Under a servo inverter's power board, soldered pins at up to 700 V DC point at the earthed metal floor of the case, 3.6 mm below the board, and the floor needs an insulating cover. With x from the middle and y from the motor's front face, live pins lie from y = 98 to 218; the floor is 58 mm wide, with bosses 6.8 mm across at x = ±13.5, y = 91 and x = ±25, y = 130, screw heads 7.6 mm across at x = ±22.5, y = 91 and 207, and walls that come in to x = ±21 between y = 184 and 197. From y = 219.4 the floor ramps up, to 1 mm below the board at y = 223. A 22.2 x 6.6 mm plug passes down through a 28 x 12 mm opening at y = 165, a plastic prop 18 mm wide rises at y = 169.6 to 170.7, and leads come up through a 14 x 14 mm opening at y = 203, in a plastic sleeve 13.4 mm square that stands up through the floor; it is about 90 °C inside, and 5,000 cases are built a year.

The gap is too shallow to give away, so I use film: self-adhesive polyester, 0.25 mm thick, cut on a steel-rule die. It leaves 3.35 mm of air under the board, 1.5 mm at its end on the ramp, and can't shift once stuck.

The outline follows the floor. It is 57.6 mm wide from y = 95.4, with notches that stay 3.9 mm from the bosses' middles. Behind y = 182.3 it narrows to 36.6 mm, which clears both the walls and the screw heads, and it runs on up the ramp.

Film that reaches only 1 mm past the end pins is too short. With pin tails of 1.5 mm, bare metal is then about 2.3 mm away, short of the 3 mm of air usual for a 700 V DC bus. So the film runs from y = 95.4 to 222.6, measured flat, with a crease at y = 219.4 so that it lies up the ramp; that leaves 3.3 mm in front and 4 mm behind. The same die presses the crease.

The front hole is 23.6 x 10.4 mm and sits 1 mm behind the plug's middle, so that plug and prop share it. The rear hole matches the 14 mm opening and leaves 0.3 mm round the sleeve. Corners are rounded so that the film doesn't tear or lift there.

CAD program (build123d, mm):

```python
"""Insulating foil."""

import math
from build123d import *

MOTOR_PORT = (165, 28, 12)  # middle, width and length of the opening for the motor plug
ENCODER_PORT = (203, 14, 14)
PORT_R = 4.5
MOTOR_PLUG_SIZE = (22.2, 6.6)
MID_SCREW = (27.7, 190.5)
TRAY_SCREWS = [(side * 22.5, y) for y in (91, 207) for side in (-1, 1)]
FOIL_T, FOIL_X, FOIL_FROM, FOIL_TO = 0.25, 28.8, 95.4, 222.6  # from end to end as cut, measured flat
FOIL_CREASE, RAMP_ANGLE = 219.4, 36  # behind the crease the film lies up the floor's ramp
STANDOFFS = [(side * x, y) for x, y in ((13.5, 91), (25, 130)) for side in (-1, 1)]
SCREW_WAY = 4.2  # the film's narrow part keeps this far from the middles of the screws at y = 207


def mirrored(half):
    """The corners of a whole outline from those on its +x side."""
    return [*half, *[(-p[0], *p[1:]) for p in reversed(half)]]


def outline(corners, plane=Plane.XY):
    """A face from its corners, (x, y) or (x, y, radius)."""
    points, ends = [Vector(p[0], p[1]) for p in corners], []
    for k, (corner, here) in enumerate(zip(corners, points)):
        back, on = (points[k - 1] - here).normalized(), (points[(k + 1) % len(points)] - here).normalized()
        radius, half = corner[2] if len(corner) > 2 else 0, math.radians(back.get_angle(on)) / 2
        run, rise = radius / math.tan(half), radius / math.sin(half) - radius
        ends.append((here + back * run, here + (back + on).normalized() * rise, here + on * run) if radius else (here, here, here))
    edges = []
    for (start, middle, end), following in zip(ends, ends[1:] + ends[:1]):
        edges += [Edge.make_three_point_arc(start, middle, end)] if start != end else []
        edges += [Edge.make_line(end, following[0])] if end != following[0] else []
    face = Face(Wire(edges))
    return plane * (face if face.normal_at().Z > 0 else -face)


def level(z):
    return Plane.XY.offset(z)


def panel(x, y, width, length, radius, z=0):
    """A rectangle with round corners about (x, y)."""
    return outline([(x + a * width / 2, y + b * length / 2, radius) for a, b in ((1, -1), (1, 1), (-1, 1), (-1, -1))], level(z))


BOSS_REACH = 6.5  # from MID_SCREW, a screw in the case's wall, to the wall's inner face


def foil_side(x):
    """The edge of a foil, from its front to behind the notch for a standoff."""
    (at, y), room = STANDOFFS[-1], 3.9
    return [(x, FOIL_FROM, 1), (x, y - room, 1), (at - room, y - room, 3), (at - room, y + room, 3), (x, y + room, 1)]


NECK_X, NECK_FROM = TRAY_SCREWS[-1][0] - SCREW_WAY, MID_SCREW[1] - BOSS_REACH - 1
FOIL_CORNERS = mirrored([*foil_side(FOIL_X), (FOIL_X, NECK_FROM - 0.7, 1.5), (NECK_X, NECK_FROM - 0.7, 6), (NECK_X, FOIL_CREASE)])
FLAP_CORNERS = mirrored([(NECK_X, 0), (NECK_X, FOIL_TO - FOIL_CREASE, 1)])  # from the crease
FOIL_PORTS = [(0, MOTOR_PORT[0] + 1, MOTOR_PLUG_SIZE[0] + 1.4, MOTOR_PORT[2] - 1.6, 1), (0, ENCODER_PORT[0], ENCODER_PORT[1], ENCODER_PORT[2], PORT_R)]

with BuildPart() as foil:  # covers the tray's floor under all that is live
    extrude(outline(FOIL_CORNERS), FOIL_T)
    extrude(Pos(0, FOIL_CREASE, 0) * Rot(RAMP_ANGLE, 0, 0) * outline(FLAP_CORNERS), FOIL_T)
    extrude([panel(*size) for size in FOIL_PORTS], FOIL_T, mode=Mode.SUBTRACT)

result = foil.part
```
